- Fills the space between the toothed rotor and the rear ball bearing of a small stepper motor, and passes thrust from one to the other.
- Space along the shaft: 1.5 mm, from the last rotor sheet to the bearing.
- Shaft: 6.005 mm across. For the first 0.6 mm behind the sheets it is still 6.78 mm.
- Bearing: its inner ring is 6.9 mm outside. The shield beyond that must not be touched.
- Housing: the fixed rim of the bearing's seat, 10 mm in bore, surrounds the last 1 mm of the space before the bearing.
- The rotor is 11.2 mm across and magnetised along its axis; the bearing is steel.
- Thrust: up to 43 N toward the bearing. It turns with the shaft at up to 750 r/min.
- One per motor, 1,500 a year.

A steel ring here would lead the rotor's magnetic flux into the bearing, so the ring is brass. C360 turns quickly from bar.

It is 1.5 mm long, with a 6.1 mm bore that slides over the 6.005 mm journal. The shaft's larger seat runs 0.6 mm past the sheets. A recess of 6.9 mm, 0.9 mm deep, swallows it, so the spacer sits against the last sheet and not on the shaft's step.

On the sheets it bears from 6.9 to 8.6 mm across. The outside of 8.6 mm turns clear of the seat's fixed rim by (10 − 8.6)/2 = 0.7 mm all round. At the other end a bevel brings the outside down to 6.9 mm, the size of the inner ring, and keeps the metal away from the shield. The remaining land carries 43 N over π/4 × (6.9² − 6.1²) = 8.2 mm², about 5 MPa. The two faces must be parallel, since they set the bearing square.

The part in FreeCAD (millimetres):

```python
"""Spacer."""

import FreeCAD as App
import Part
from FreeCAD import Vector

GUIDE_T = 7
BODY_L = 27.5
PLATE_T = 3
FRONT_L = 5.5
SHEET_T = 0.5
SHEETS = 30
RING_D = 6.9
CUP_SHEETS = 11
MAGNET_T = 1
SPACER_D, SPACER_BORE, SPACER_RECESS_D, SPACER_RECESS_L = 8.6, 6.1, 6.9, 0.9
FLANGE_D = 7.6
FLANGE_BEVEL = (FLANGE_D - RING_D) / 2  # height of the spacer's bevel, which keeps it off the bearing's shield; the shaft's flange at the rotor's other end has the same
BODY_Z = GUIDE_T
PLATE_Z = BODY_Z + BODY_L
MOTOR_Z = PLATE_Z + PLATE_T
STACK_Z = MOTOR_Z + FRONT_L
STACK_L = SHEETS * SHEET_T
CUP_L = CUP_SHEETS * SHEET_T
CORE_L = 2 * CUP_L + MAGNET_T
CUP_Z = STACK_Z + (STACK_L - CORE_L) / 2
SPACER_L = CUP_Z - STACK_Z

spacer = Part.makeCylinder(SPACER_D / 2, SPACER_L - FLANGE_BEVEL)
bevel = Part.makeCone(SPACER_D / 2, RING_D / 2, FLANGE_BEVEL, Vector(0, 0, SPACER_L - FLANGE_BEVEL))
spacer = spacer.fuse(bevel)
spacer = spacer.cut(Part.makeCylinder(SPACER_BORE / 2, SPACER_L + 2, Vector(0, 0, -1)))
spacer = spacer.cut(Part.makeCylinder(SPACER_RECESS_D / 2, SPACER_RECESS_L))

result = spacer.removeSplitter()
Part.show(result)
```
